Bracket on the outside of a bridge girder, repeated every 800 mm on both sides.

- Carries a cable tray or trough 120 mm wide and steadies the girder's thin web.
- Datum: the corner where the 6 mm web meets the top of the lower chord. The chord reaches 140 mm out and has a 20 mm corner radius.
- Tray: underside 110 mm above the chord, back 14 mm off the web.
- The upper chord starts 580 mm above the lower one.
- Load: the tray with its cables, about 160 N, or a fitter's foot, 1 kN.
- Nothing may reach beyond the chord's 140 mm.
- 816 a year, so seconds of work count.

With 816 a year, one flat laser-cut piece with no bends or holes is the cheapest bracket. It is 8 mm S355, like the steel it is welded to.

The foot is 60 mm wide, so it passes the chord's corner radius and lands on 40 mm of flat. From there the outer edge slopes to a shelf at 110 mm height that ends 120 mm out. The tray rests on 106 mm of its width and stays inside the chord's face. A 1 kN foot on the tray's outer edge, 134 mm out, bends the 110 mm deep root by 134,000 / (8 × 110²/6) = 8 MPa.

Above the shelf a 14 mm strip runs on to 340 mm. It sets the tray's distance from the web, lengthens the weld that holds the bracket upright, and adds a little stiffness to the web.

The model, in FreeCAD:

```python
"""Web rib. Stiffens the web; its shelf carries a cable tray."""

import FreeCAD as App
import Part
from FreeCAD import Vector

END_CHORD_H = 180
LOW_CHORD_Z = 2020
RIB_T = 8
RIB_H = 340
RIB_W = 14
RIB_Z = LOW_CHORD_Z + END_CHORD_H / 2
TRAY_W = 120
TRAY_Z = 2220

shelf = TRAY_Z - RIB_Z
outline = Part.makePolygon([
    Vector(0, 0, 0),
    Vector(TRAY_W / 2, 0, 0),
    Vector(TRAY_W, shelf, 0),
    Vector(RIB_W, shelf, 0),
    Vector(RIB_W, RIB_H, 0),
    Vector(0, RIB_H, 0),
    Vector(0, 0, 0),
])
rib = Part.Face(outline).extrude(Vector(0, 0, RIB_T))

result = rib
Part.show(result)
```
